This shaft carries a hobbing machine's cutting power from a change gear to an overhung bevel pinion, at up to 1,500 rpm and 265 N m. From its left end, a keyed collar of 40 mm bore takes 0 to 42 mm and a gear that turns freely on the shaft until pinned to the collar takes 42 to 102 mm. The pin shears at 265 N m. The motor gives 195 N m at 540 rpm; at lower speeds it can load the shaft right up to the pin's limit. A 6209 bearing sits at 102 to 121 mm and a 6208 at 864 to 882 mm. Oil seals for a 52 mm shaft run at 122 to 132, 652 to 662 and 842 to 852 mm. The pinion, of 35 mm bore, takes 897 to 966 mm; its teeth push sideways with 7.7 kN at 952 mm. Sixty are needed yearly.

The pinion's overhang sets the strength. At the relief beside its seat, 34.4 mm across, bending is 7.7 kN x 55 mm = 420 N m, or about 105 MPa, reversed every turn. The circlip groove, 37.5 mm across, bears as much, 7.7 kN x 70 mm = 540 N m or about 104 MPa, but its sharp corners raise that up to fourfold, so it is the weakest section. At 195 N m this makes 104 x 195/265 x 4 = about 310 MPa, but a heavy cut at low speed, just short of the pin's 265 N m, makes 104 x 4 = about 415 MPa. I choose 42CrMo4, quenched and tempered, which bears about 350 MPa reversed at this size. So the shaft as drawn can crack at the groove if such cuts go on for long. The groove must go, and a loose spacer 15 mm long, between the bearing and the pinion, must take the circlip's place. The relief, its root rounded to 0.6 mm, then makes at most 105 x 3 = 315 MPa. The shaft is turned, with milled key seats and ground fits.

The middle is one plain 52 mm length. It gives both bearings a shoulder and all three seals their running surface. The seals' tracks are ground too, without feed, since turning marks would pump oil past the lips. A 6 mm taper at its right end leads it into the seal lips.

Diameters step down outward: 45 and 40 mm on the left, 40 and 35 mm on the right. Reliefs 2 mm wide let the grinding wheel reach the shoulders.

As drawn, a circlip groove at 882 mm holds the right bearing. The pinion's key seat is 56 mm long and the collar's 36 mm. Tapped holes, M12 left and M10 right, take end screws.

CAD program (CadQuery, mm):

```python
"""Speed shaft. Its axis is z, which runs to the right; in the result z = 0 lies 42 mm from the left end."""

import cadquery as cq

TIGHT = 0.015
SLIP = 0.02
RELIEF = (2, 0.3)
PINION_WALL = (880, 920)
PINION_BACK = 165
PINION_TOE = 96
SPEED_X = 80
SPEED_SEAT = 140
LONG_KEY, PINION_KEY_X = 56, 33  # length of the pinion's key seat; its middle from the pinion's back
SHEAR_COLLAR = (100, 42)
SHEAR_X = SPEED_X - SHEAR_COLLAR[1]
KING_X = 1100
KEY_SIZES = [(65, (20, 12, 7.5, 4.9, 36)), (44, (14, 9, 5.5, 3.8, 45)), (38, (12, 8, 5, 3.3, 36)), (30, (10, 8, 5, 3.3, 25)), (22, (8, 7, 4, 3.3, 22))]
CLIP_SIZES = {25: (23.9, 1.2, 4.4), 30: (28.6, 1.5, 5), 36: (34, 1.75, 5.6), 40: (37.5, 1.75, 6), 45: (42.5, 1.75, 6.7)}  # DIN 471: groove, thickness, lug
SHAFT_SEAL = (52, 80, 10)


def mid(span):
    return sum(span) / 2


def revolved(profile):
    """A profile of (radius, z) turned about z."""
    return cq.Workplane("XZ").polyline(profile).close().revolve(360, (0, 0, 0), (0, 1, 0))


def turned(start, *steps, edge=1):
    """A stepped round along z from start; each step is (diameter, the z where it ends). Both ends are chamfered."""
    outside, z = [], start
    for d, to in steps:
        outside += [(d / 2, z), (d / 2, to)]
        z = to
    (r0, z0), (r1, z1) = outside[0], outside[-1]
    outside = [(r0 - edge, z0), (r0, z0 + edge), *outside[1:-1], (r1, z1 - edge), (r1 - edge, z1)]
    return revolved([(0, start), *outside, (0, z)])


def ground(start, *steps):
    """A stepped round whose fits are ground: each has a relief for the wheel where it meets a shoulder."""
    body = turned(start, *steps)
    width, depth = RELIEF
    for (d, z), (next_d, _) in zip(steps, steps[1:]):
        seat, far = min(d, next_d), z + (width if next_d < d else -width)
        if seat != round(seat) and abs(next_d - d) > 3:
            root = round(seat) / 2 - depth
            body = body.cut(revolved([(root, z), (root + 1, z), (root + 1, far), (root, far)]))
    return body


def clip_groove(d, face, way):
    """The groove for a circlip that bears on a face at this z."""
    groove, thick, _ = CLIP_SIZES[d]
    far = face + way * (thick + 0.1)
    return revolved([(groove / 2, face), (d / 2 + 1, face), (d / 2 + 1, far), (groove / 2, far)])


def end_thread(d, face, way):
    """The tapped hole for the screw of an end washer."""
    return cq.Workplane("XY", origin=(0, 0, face)).circle(d / 2).extrude(way * max(2.25 * d, 27))


def key_section(d):
    """DIN 6885: width, height, depth in the shaft, depth in the hub, and the length used here."""
    return next(row for over, row in KEY_SIZES if d > over)


def keyseat(d, middle, length=0):
    width, _, depth, _, usual = key_section(d)
    return (
        cq.Workplane("YZ", origin=(d / 2 - depth, 0, middle))
        .slot2D(length or usual, width, 90)
        .extrude(depth + 1)
    )


def lead_cone(d, end, rise, length):
    """A taper at the upper end of a round, which leads it into a seal or bush."""
    return revolved([(d / 2 - rise, end), (d / 2 + rise, end), (d / 2 + rise, end - 2 * length)])


shaft = (
    ground(
        SHEAR_X,
        (40 - SLIP, SPEED_SEAT),
        (45 + TIGHT, SPEED_SEAT + 19),
        (52, PINION_WALL[1] - 18),
        (40 + TIGHT, KING_X - PINION_BACK),
        (35 - SLIP, KING_X - PINION_TOE),
    )
    .cut(clip_groove(40, PINION_WALL[1], 1))
    .cut(keyseat(40, mid((SHEAR_X, SPEED_X))))
    .cut(keyseat(35, KING_X - PINION_BACK + PINION_KEY_X, length=LONG_KEY))
    .cut(lead_cone(SHAFT_SEAL[0], PINION_WALL[1] - 18, 2, 6))
    .cut(end_thread(12, SHEAR_X, 1))
    .cut(end_thread(10, KING_X - PINION_TOE, -1))
)

# Up to here the left end lies at z = 38; this moves z = 0 to where the collar meets the gear.
result = shaft.translate((0, 0, -SPEED_X))
```
